This table carries flexible circuit strip, 250 mm wide, out of a placement machine while a gripper pulls it along. Use the machine's middle as x = 0, the strip's middle as y = 0 and the strip's underside as z = 0.

- A suction platform ends at x = 358, level with the table. The strip must be carried to x = 1185.
- Two cross walls 30 mm thick, at x = 358 and x = 1088, have their tops at z = -8. For the table they have M4 threads at x = 366 and x = 1080, y = ±95. Side rails stand at y = ±142.
- At both edges the gripper's blocks sweep from x = 476 to x = 1026, between y = 114 and y = 141, right through the table's height. The bar that joins them runs under the table, with its top at z = -9.5. Leave 25 mm for a finger at each end of that sweep.
- A sensor with an M12 x 1 nose, 6 mm long, looks up at x = 395, y = 60. Its lens must lie 2 mm under the strip.

The strip slides all day and must not be scratched. 120 a year.

Walls and sensor agree on the thickness: 8 mm fills the height above the walls, and a 6 mm nose then ends 2 mm under the strip.

The plate is 6061, routed on a vacuum table and hard anodised, because the strip rubs on it. It is 282 mm wide and clears each side rail by 1 mm. It starts 0.5 mm after the platform.

From x = 451 to x = 1051 both edges are cut back to y = ±112. That clears the gripper's blocks by 2 mm at the side and leaves the 25 mm for a finger at each end. The strip overhangs there by 13 mm a side, which is what the gripper takes hold of.

Between the walls the plate spans 700 mm, most of it 224 mm wide, and sags about 0.2 mm under its own weight, which limp strip follows. That leaves 1.3 mm over the gripper's bar. About 120 N on the middle would press the plate onto the bar, so nobody may lean on it while the gripper runs. Four M4 screws hold the table, their heads sunk below the surface.

Sharp edges would scratch the strip, which runs straight against those at x = 358.5 and x = 1051. Every edge of the top face, those of the holes too, is therefore rounded by 1 mm before the plate is anodised.

The model, in OpenSCAD:

```openscad
// Exit table. Here z = 0 is the floor, 900 below the strip's underside.

$fn = 96;
eps = 0.01;

LINE = 900;  // height of the strip's underside
LANE_HALF = 154;
SIDE_RAIL_X = [-825, 1215];
SIDE_RAIL_T = 12;
NOSE_L = 30;
LANE_IN = LANE_HALF - SIDE_RAIL_T;
TABLE_Z = [LINE - 8, LINE];
TABLE_T = TABLE_Z[1] - TABLE_Z[0];
TABLE_END = SIDE_RAIL_X[1] - NOSE_L;
EXIT_HALF = 112;
PLATFORM_X = 358;
BULKHEADS_X = [PLATFORM_X, 1088];
FINGER_GAP = 25;  // left where the gripper runs up to an edge, ISO 13854
SENSOR = [395, 60];
SENSOR_D = 12;
PULL_RAIL_X = 751;
PULL_TRAVEL = 500;
PULLER_HALF = 25;
GAP_HALF = PULL_TRAVEL / 2 + PULLER_HALF + FINGER_GAP;
GAP_R = 6;
EDGE_R = 1;  // on every edge of the top face, so that none scratches the strip
TABLE_SCREW_Y = 95;
TABLE_SCREW_GRIP = 3.5;
TABLE_SCREW_CLEARANCE = 4.5;
TABLE_SCREW_HEAD = 7;  // across
TABLE_SCREW_X = 8;  // from a cross wall's middle, toward the other wall

module oblong(size, radius) {
    offset(r = radius) offset(delta = -radius) square(size);
}

// What is taken off an edge of the top face, in section: the edge is at x = 0, and the table lies toward +x.
module edge_section() {
    difference() {
        translate([-eps, TABLE_T - EDGE_R]) square(EDGE_R + eps);
        translate([EDGE_R, TABLE_T - EDGE_R]) circle(r = EDGE_R, $fn = 32);
    }
}

// Rounds a straight edge about its middle; inward is the angle at which the table lies.
module round_edge(x, y, inward, length) {
    translate([x, y, 0])
        rotate([90, 0, inward])
            linear_extrude(length, center = true) edge_section();
}

// Rounds the mouth of a hole, or a part of it.
module round_rim(radius, angle = 360) {
    rotate_extrude(angle = angle)
        translate([radius, 0]) edge_section();
}

// Rounds the table's outline, with the gripper's gaps.
module round_outline() {
    round_edge(PLATFORM_X + 0.5, 0, 0, 2 * LANE_HALF);
    round_edge(TABLE_END, 0, 180, 2 * LANE_HALF);
    for (s = [0, 1])
        mirror([0, s, 0]) {
            round_edge((PLATFORM_X + TABLE_END) / 2, LANE_IN - 1, -90, TABLE_END - PLATFORM_X + 2 * eps);
            round_edge(PULL_RAIL_X, EXIT_HALF, -90, 2 * (GAP_HALF - GAP_R));
            for (e = [-1, 1]) {
                round_edge(PULL_RAIL_X + e * GAP_HALF, (EXIT_HALF + GAP_R + LANE_HALF) / 2,
                           90 - 90 * e, LANE_HALF - EXIT_HALF - GAP_R);
                translate([PULL_RAIL_X + e * (GAP_HALF - GAP_R), EXIT_HALF + GAP_R, 0])
                    rotate([0, 0, 225 + 45 * e]) round_rim(GAP_R, 90);
            }
        }
}

// Clearance hole and counterbore, from the underside of the table up.
module screw_hole() {
    translate([0, 0, -eps])
        cylinder(d = TABLE_SCREW_CLEARANCE, h = TABLE_SCREW_GRIP + 2 * eps);
    translate([0, 0, TABLE_SCREW_GRIP])
        cylinder(d = TABLE_SCREW_HEAD + 1, h = TABLE_T - TABLE_SCREW_GRIP + eps);
    round_rim((TABLE_SCREW_HEAD + 1) / 2);
}

module table() {
    translate([0, 0, TABLE_Z[0]])
    difference() {
        translate([PLATFORM_X + 0.5, -(LANE_IN - 1), 0])
            cube([TABLE_END - PLATFORM_X - 0.5, 2 * (LANE_IN - 1), TABLE_T]);

        // the gripper runs in these gaps
        for (s = [0, 1])
            mirror([0, s, 0])
                translate([PULL_RAIL_X - GAP_HALF, EXIT_HALF, -eps])
                    linear_extrude(TABLE_T + 2 * eps)
                        oblong([2 * GAP_HALF, LANE_HALF - EXIT_HALF], GAP_R);

        translate([SENSOR[0], SENSOR[1], -eps])
            cylinder(d = SENSOR_D, h = TABLE_T + 2 * eps);
        translate([SENSOR[0], SENSOR[1], 0]) round_rim(SENSOR_D / 2);

        round_outline();

        for (x = [BULKHEADS_X[0] + TABLE_SCREW_X, BULKHEADS_X[1] - TABLE_SCREW_X],
             y = [-TABLE_SCREW_Y, TABLE_SCREW_Y])
            translate([x, y, 0]) screw_hole();
    }
}

table();
```
